This part closes the lower end of a vertical ram, 120 mm square, and hangs a 20 kg torch wrist from it; sizes run from the ram's axis, and 30 are needed a year. A 16 mm guide plate, 180 wide, stands on it at x = 60 to 76, the wrist housing below takes M8 screws at (-140, ±45), (-45, ±72) and (40, ±72), and a servo on top at (-111.4, 0) has a 50 mm pilot and four M4 screws on a 70 circle and must slide 0.75 mm each way to tension its belt. The lifting screw's tail bearing, 35 x 10, sits at (50, 150), an M6 rubber stop at (95, 150) can take 4 kN, and leads pass down the axis through a 35 mm sleeve.

Everything meets in one plane, so a single 12 mm S235 plate does all but hold the stop, laser-cut to an outline that reaches out only where something is fixed. It is welded to the ram and painted.

- **Bearing:** the seat is milled 10 deep from below at 35.06, room for retaining compound. A 2 mm lip with a 30 bore stops the ring.
- **Servo:** a 51.6 port gives the pilot 0.8 a side, enough for the belt adjustment.
- **Housing screws:** at y = ±72 their 13 mm heads clear the ram's side by 5.5, which leaves room for the weld.
- **Leads:** a 60 hole on the axis.

The stop is the hard case. It stands 60 beyond the guide plate's end: 4 kN x 60 = 240 N m on a section 161 x 12, about 62 MPa on average. But the load comes in at one end of that section, by the guide plate's corner. Spread at 45 degrees from the stop, it reaches only x = 35 to 76, 41 wide: about 244 MPa, over the 235 at which S235 yields.

So the plate alone is too weak at the stop, and the foot has a rib on top, 12 thick at x = 62 to 74, from the guide plate's end at y = 90 out to y = 125, 40 high at the guide plate and 15 at its tip, butt-welded to the guide plate and welded down to the foot. At the guide plate the rib alone carries the 240 N m at 75 MPa. From its tip to the stop 33 are left: 4 kN x 33 = 132 N m on the 39 between bearing seat and edge, about 141 MPa.

The model, in FreeCAD:

```python
"""Ram foot."""

import math
import FreeCAD as App
import Part
from FreeCAD import Vector


def circle(d, count, start=0):
    """The points of a bolt circle."""
    turns = [math.radians(start + 360 * k / count) for k in range(count)]
    return [(d / 2 * math.cos(turn), d / 2 * math.sin(turn)) for turn in turns]


def shifted(points, u, v):
    return [(a + u, b + v) for a, b in points]


CLEAR = {3: 3.4, 4: 4.5, 5: 5.5, 6: 6.6, 8: 9, 10: 11, 12: 13.5, 16: 17.5, 20: 22}
GUIDE = {25: (23, 22, 6, 9, (84, 48, 40), 35, 8), 30: (28, 26, 8, 12, (97, 60, 45), 40, 10), 35: (34, 29, 8, 12, (112, 70, 55), 50, 12)}  # rail width, height, screw, counterbore depth; block, its hole square and thread depth
SERVO = {60: (50, 70, 5, 14, 30), 80: (70, 90, 6, 19, 35), 130: (110, 145, 8, 22, 55)}  # flange: pilot, bolt circle, screw, shaft, shaft length
NUT_REACH = 66
TAIL_BEARING, TAIL_SEAT_D = (17, 35, 10), 35.06  # 6003, bonded in with retaining compound
Y_MIDDLE = 297
BRIDGE = (200, 250, 10)
X_PAD = (50, 16)
X_SEAT = Y_MIDDLE - BRIDGE[0] / 2 - X_PAD[1]
SADDLE_T = 25
SADDLE_X = X_SEAT - GUIDE[25][4][2] - SADDLE_T
Z_SCREW = (SADDLE_X - NUT_REACH, 150)
RAM_FOOT_T = 12
RAM_STOP = (Z_SCREW[0] + 45, Z_SCREW[1])
BELT_CENTRES = {"A": 111.4, "B": 149.1}
A_CASE_BOLTS = [(-140, -45), (-140, 45), (-45, -72), (-45, 72), (40, -72), (40, 72)]
BELT_MOTOR_PORT = SERVO[60][0] + 1.6  # on M4 screws the servo slides 0.75 each way to tension its belt


def holes(shape, reach, d, points=((0, 0),)):
    """The shape with upright holes cut from reach[0] to reach[1]."""
    tools = [Part.makeCylinder(d / 2, reach[1] - reach[0], Vector(x, y, reach[0])) for x, y in points]
    return shape.cut(tools)


def prism(points, pull):
    """A closed outline pulled along a vector."""
    return Part.Face(Part.makePolygon(points + points[:1])).extrude(pull)


def servo_holes(flange):
    return circle(SERVO[flange][1], 4, 45)


through = (-RAM_FOOT_T, 0)

outline = [(-160, -60), (-60, -100), (76, -100), (76, 100), (110, 125), (110, 185), (15, 185), (-60, 100), (-160, 60)]
plate = prism([Vector(x, y, -RAM_FOOT_T) for x, y in outline], Vector(0, 0, RAM_FOOT_T))
plate = plate.makeFillet(10, [e for e in plate.Edges if e.BoundBox.ZLength > RAM_FOOT_T / 2])

# rib for the stop's load, butt-welded to the guide plate's end
rib = prism([Vector(62, y, z) for y, z in [(90, 0), (125, 0), (125, 15), (90, 40)]], Vector(12, 0, 0))

foot = plate.fuse(rib).removeSplitter()
foot = holes(foot, through, 60)
foot = holes(foot, through, TAIL_BEARING[1] - 5, [Z_SCREW])
foot = holes(foot, (-RAM_FOOT_T, TAIL_BEARING[2] - RAM_FOOT_T), TAIL_SEAT_D, [Z_SCREW])
foot = holes(foot, through, 6, [RAM_STOP])
foot = holes(foot, through, BELT_MOTOR_PORT, [(-BELT_CENTRES["A"], 0)])
foot = holes(foot, through, 4, shifted(servo_holes(60), -BELT_CENTRES["A"], 0))
foot = holes(foot, through, CLEAR[8], A_CASE_BOLTS)

result = foot
Part.show(result)
```
